This is the operator's panel on top of a robotic mower. Datum: the top panel's face, on the centreline, 9.5 mm ahead of the panel's opening. All in mm, y rearward.

- Opening: 113 wide, y 9.5 to 312.
- Lid: 5.5 below the face, holes at x ±51.5, y 40, 126, 283. A foam frame on it, 3 thick and 4 wide, measures 93 x 132 outside, from y 9.5. Under the stop button the lid has a gutter, 11 below the face, that drains to both sides.
- Circuit board: 86 x 125, from y 13. Display 4.8 high, 63 x 32 visible at y 57; lamp 4 across at y 19; round key 25 at y 107; four keys 22 x 12.5 at x ±29.5, y 96 and 118. The keys are one silicone mat; its rim, 85 x 40 outside, is squeezed between board and console and keeps water off the board.
- Stop button: 102 x 44 at y 164, travel 4, with 7.6 mm posts at x ±38.5 and 13 mm magnet holders at x ±24. Springs lift it, and 12 mm washers screwed under the posts hold it in.
- Antenna: 56 across, 12 high, on the lid at y 242.
- Rain pins: two, 2 across, 7 apart, y 307.

A hand may press with 100 N. Rain, jets, sun. Yearly need: 20,000.

Sun and water jets lead to ASA, injection moulded in two plates with a 2.2 mm wall. At 122 x 317 mm the console laps the opening by 4.5 mm at each side.

Water may pass under the rim, so the circuit board gets a wall of its own. The wall ends 3.5 mm below the panel's face and squeezes the 3 mm foam by 1 mm. Six small bosses inside it hold the board. Six larger ones stand on the lid and take its screws.

The stop button moves in a well with 0.55 mm of play at the mouth. The holes for its magnet holders also drain the well; those for its posts are covered by the washers while the button is up. The button's rim lands beside the well's walls, so 100 N goes into them and doesn't bend the 2 mm floor.

Key openings have 0.3 mm of play. Shallow recesses take a film and a window flush. The rain pins press into 1.9 mm holes in a small pad, which stands about 1.4 mm above the console's sloping rear, so that water runs off. A sunk pocket, 4 mm deep and with no outlet, would hold water round the pins and report rain long after the lawn has dried. A low hump rises over the antenna.

CAD program (build123d, mm):

```python
"""Console."""

import math
from build123d import *

DRAFT = 1
BOSS = 9
PILOT = 3.3
BOARD = 1.6
MAGNET_D = 10
SIDES = (1, -1)


def lean(height, degrees=DRAFT):
    return abs(height) * math.tan(math.radians(degrees))


def both(points):
    """Points on the left, each followed by its twin on the right."""
    return [(side * x, *rest) for x, *rest in points for side in SIDES]


def rect(x0, x1, y0, y1, radius=0):
    return [(x0, y0, radius), (x1, y0, radius), (x1, y1, radius), (x0, y1, radius)]


def centred(x, y, width, length, radius):
    return rect(x - width / 2, x + width / 2, y - length / 2, y + length / 2, radius)


def outline(corners, z=0, grow=0):
    """A closed line through corners (x, y, radius), listed anticlockwise, grown outward."""
    points, stops, edges = [Vector(c[0], c[1], z) for c in corners], [], []
    for k, (corner, p) in enumerate(zip(corners, points)):
        a, b = (p - points[k - 1]).normalized(), (points[(k + 1) % len(points)] - p).normalized()
        turn, out = math.atan2(a.cross(b).Z, a.dot(b)), Vector((a + b).Y, -(a + b).X).normalized()
        p += out * (grow / math.cos(turn / 2))
        radius = max(corner[2] + (grow if turn > 0 else -grow), 0.3) if corner[2:] and corner[2] else 0
        reach, crown = radius * math.tan(abs(turn) / 2), radius / math.cos(turn / 2) - radius
        stops.append((p - a * reach, p - out * math.copysign(crown, turn), p + b * reach))
    for stop, after in zip(stops, stops[1:] + stops[:1]):
        if stop[0] != stop[2]:
            edges.append(Edge.make_three_point_arc(*stop))
        edges.append(Edge.make_line(stop[2], after[0]))
    return Wire(edges)


def lofted(*wires):
    return Solid.make_loft(wires, ruled=True)


def prism(corners, root, tip, grow=0, draft=DRAFT):
    """An outline drawn from the height root to the height tip, narrowing by the draft."""
    return lofted(outline(corners, root, grow), outline(corners, tip, grow - lean(tip - root, draft)))


def slab(corners, z0, z1, grow=0):
    return Solid.extrude(Face(outline(corners, z0, grow)), (0, 0, z1 - z0))


def across(profile, grow=0):
    """A side view (y, z) drawn across the whole width."""
    return Plane.YZ * slab(profile, -300, 300, grow)


def turned(profile, x=0, y=0):
    """A profile (radius, z) revolved about the upright at x, y."""
    return Solid.revolve(Face(Wire.make_polygon([(x + r, y, z) for r, z in profile])), 360, Axis((x, y, 0), (0, 0, 1)))


def rod(x, y, z0, z1, d):
    return Solid.make_cylinder(d / 2, abs(z1 - z0), Plane((x, y, min(z0, z1))))


def boss(x, y, root, tip, d=BOSS, draft=DRAFT):
    """A drafted round, d across at its tip."""
    return turned([(0, root), (d / 2 + lean(tip - root, draft), root), (d / 2, tip), (0, tip)], x, y)


def pilot(x, y, mouth, floor):
    """A deep hole for a thread-forming screw: it narrows from its mouth."""
    return boss(x, y, mouth, floor, PILOT + 0.1 - 2 * lean(floor - mouth, 0.6), 0.6)


def cut(*shapes):
    add(list(shapes), mode=Mode.SUBTRACT)


DOME_Z = -5.5  # under the panel's face
CONSOLE_SCREWS = both([(51.5, 40), (51.5, 126), (51.5, 283)])
PADDLE_Y, GUTTER_Z = 164, -11  # the gutter under the stop paddle drains to both sides
STOP_MAGNET_X = 24  # a magnet and a Hall board under each half of the paddle
CONSOLE_PLAN = rect(-61, 61, 0, 317, 22)
CONSOLE_WALL, CONSOLE_STEP, CONSOLE_H = 2.2, 7.5, 11
CONSOLE_SIDE = [(-10, -10), (330, -10), (330, 8.6), (276, CONSOLE_H), (-10, CONSOLE_H)]  # y, z
HUMP_FOOT, HUMP_TOP, HUMP_PLACE = rect(-55, 55, 205, 275, 12), rect(-47, 47, 219, 268, 9), Location((0, 0, 25), (-2.2, 0, 0))
HUMP_RAMP, HUMP_RAMP_SIDE = rect(-27, 27, 250, 304, 4), [(245, 0), (310, 0), (310, 8), (262, 14.7), (245, 14.7)]  # the middle of the hump runs out to the rear
FILM, FILM_T = rect(-55, 55, 7, 137, 16), 0.5
DISPLAY_Y, DISPLAY_SIZE, WINDOW_T, WINDOW_LAP, KEY_PLAY = 57, (63, 32), 0.8, 2.5, 0.3
KEYS = [(0, 107, 25, 25, 12.3), *((x, y, 22, 12.5, 4) for x, y in both([(29.5, 96), (29.5, 118)]))]  # x, y, width, length, radius
PILOT_LAMP = (0, 19, 4)
PADDLE = rect(-51, 51, PADDLE_Y - 22, PADDLE_Y + 22, 5)
PADDLE_TRAVEL = 4
PADDLE_POSTS = 38.5
WELL_FLOOR = 2
STOP_MAGNETS = both([(STOP_MAGNET_X, PADDLE_Y, GUTTER_Z + 1 + PADDLE_TRAVEL)])
RAIN_PINS, RAIN_Z, RAIN_BOSS = both([(3.5, 307)]), CONSOLE_H, 4
RAIN_PAD = centred(0, RAIN_PINS[0][1], 15, 6, 2.8)  # it stands above the sloping rear, so that water runs off the pins
KEY_BOARD, KEY_BOARD_Z = rect(-43, 43, 13, 138, 6), 2.2
KEY_BOARD_HOLES = both([(32, 25), (36, 82.5), (32, 131.5)])
KEY_BOSS = 5
KEY_PILOT = 1.7
DAM, DAM_Z = (0.4, 2.7), DOME_Z + 2  # a wall round the key board, so far from its edge, which presses into a foam gasket
DISPLAY = centred(0, DISPLAY_Y, *DISPLAY_SIZE, 1.5)


def console_form(inset):
    tiers = prism(CONSOLE_PLAN, -inset, CONSOLE_STEP - inset, -inset, 2) + prism(CONSOLE_PLAN, 1, 12, -inset - 1.8, 2)
    hump = lofted(outline(HUMP_FOOT, CONSOLE_H - 1 - inset, -inset * 0.4), HUMP_PLACE * outline(HUMP_TOP, -inset, -inset * 0.4))
    ramp = prism(HUMP_RAMP, 6 - inset, 16, -inset, 20) & across(HUMP_RAMP_SIDE, -inset)
    return (tiers & across(CONSOLE_SIDE, -inset)) + hump + ramp


ceiling = CONSOLE_H - CONSOLE_WALL
with BuildPart() as console:
    add(console_form(0))
    cut(console_form(CONSOLE_WALL))
    add([prism(PADDLE, ceiling + 0.2, -WELL_FLOOR, 2.5), *(prism(RAIN_PAD, RAIN_Z - 2.5, end, 0, 3) for end in (RAIN_Z - RAIN_BOSS, RAIN_Z))])
    add(prism(KEY_BOARD, ceiling + 0.2, DAM_Z, DAM[1], 0.6) - prism(KEY_BOARD, DAM_Z, ceiling + 0.2, DAM[0], 0.6))
    add([boss(x, y, ceiling + 0.2, DOME_Z, BOSS - 0.6) for x, y in CONSOLE_SCREWS] + [boss(x, y, ceiling + 1, KEY_BOARD_Z + BOARD, KEY_BOSS) for x, y in KEY_BOARD_HOLES])
    cut(prism(PADDLE, CONSOLE_H, 0, 0.55), slab(FILM, CONSOLE_H - FILM_T, CONSOLE_H, 0.3))
    cut(slab(DISPLAY, CONSOLE_H - FILM_T - WINDOW_T, CONSOLE_H, WINDOW_LAP + 0.2), rod(*PILOT_LAMP[:2], ceiling, CONSOLE_H, PILOT_LAMP[2]))
    cut(slab(DISPLAY, ceiling, CONSOLE_H), *(slab(centred(*key), ceiling, CONSOLE_H, KEY_PLAY) for key in KEYS))
    cut(*(rod(side * PADDLE_POSTS, PADDLE_Y, -WELL_FLOOR, 0, 8.5) for side in SIDES), *(rod(x, y, -WELL_FLOOR, 0, MAGNET_D + 4.6) for x, y, _ in STOP_MAGNETS),
        *(rod(x, y, 0, RAIN_Z, 1.9) for x, y in RAIN_PINS), *(pilot(x, y, DOME_Z, DOME_Z + 12.2) for x, y in CONSOLE_SCREWS), *(rod(x, y, 0, ceiling + 0.5, KEY_PILOT) for x, y in KEY_BOARD_HOLES))

result = console.part
```
